- End fitting of an air tool's supply hose; a quick plug screws into it.
- Plug: bought, with a G1/4 stud 9 mm long and a 17 mm hexagon.
- A sealing ring, 13.5 x 17 x 1.5 mm, lies between the plug's shoulder and this part's end face.
- Hose: 8 mm bore, 14 mm outside, braided. A bought ferrule 18 mm long is crimped over it.
- It must be held with a spanner while the plug is tightened.
- It hangs free, gets dropped on floors and dragged; oiled, damp air at up to 7 bar.
- The air pushes the hose off with 35 N, and the user's pull comes on top.
- Needed: 4,000 a year.

The socket is tapped G1/4 to 11 mm depth and drilled to 13.5 mm. With the ring in place the plug's stud enters 7.5 mm, so it seals on the ring before it can bottom.

Hexagon bar of 18 mm across flats gives a full seat for the 17 mm ring. It also leaves 2.4 mm of wall outside the thread at the flats. The hexagon runs the socket's whole 17 mm length, so a spanner fits anywhere on it, and no separate collar has to be turned.

Behind it an 18 mm barb matches the ferrule. Ribs of 8.8 mm bite into the 8 mm hose, and a taper to 7.7 mm leads it on. The through bore is 6.3 mm, which keeps 0.85 mm of wall under the crimp.

I choose brass C360: it cuts cleanly, takes threads well and doesn't rust. The part is drilled and tapped from one end, then turned round for the barb.

CAD program (CadQuery, mm):

```python
"""Female tail."""

from math import cos, pi
import cadquery as cq

G14 = 13.157
G14_DRILL = 11.8
BARB_L = 18
BARB_BORE = 6.3
HOSE_BORE = 8
SOCKET_HEX = 18
SOCKET_L = 17
PLUG_TAP = 11
PLUG_DRILL = 13.5


def barb(start):  # ribs and a lead-in for a hose of 8 mm bore
    corners = [(HOSE_BORE, start)]
    for z in (4, 8, 12):
        corners += [
            (HOSE_BORE, start + z),
            (HOSE_BORE + 0.8, start + z),
            (HOSE_BORE + 0.8, start + z + 1.5),
        ]
        if z < 12:
            corners.append((HOSE_BORE, start + z + 1.5))
    return corners + [(HOSE_BORE - 0.3, start + BARB_L)]


def hexagon(flats, end, start=0):
    """Turned outline over a hexagon, with its corners chamfered."""
    over = flats / cos(pi / 6) + 0.1
    return [(flats - 0.4, start), (over, start + 0.9), (over, end - 0.9), (flats - 0.4, end)]


outside = hexagon(SOCKET_HEX, SOCKET_L) + barb(SOCKET_L)
inside = [
    (G14, 0),
    (G14, PLUG_TAP),
    (G14_DRILL, PLUG_TAP),
    (G14_DRILL, PLUG_DRILL),
    (BARB_BORE, PLUG_DRILL),
    (BARB_BORE, SOCKET_L + BARB_L),
]

hex_bar = cq.Workplane("XY").polygon(6, SOCKET_HEX / cos(pi / 6)).extrude(50)

result = (
    cq.Workplane("XZ")
    .polyline([(d / 2, z) for d, z in outside + inside[::-1]])
    .close()
    .revolve(360, (0, 0, 0), (0, 1, 0))
    .intersect(hex_bar)
)
```
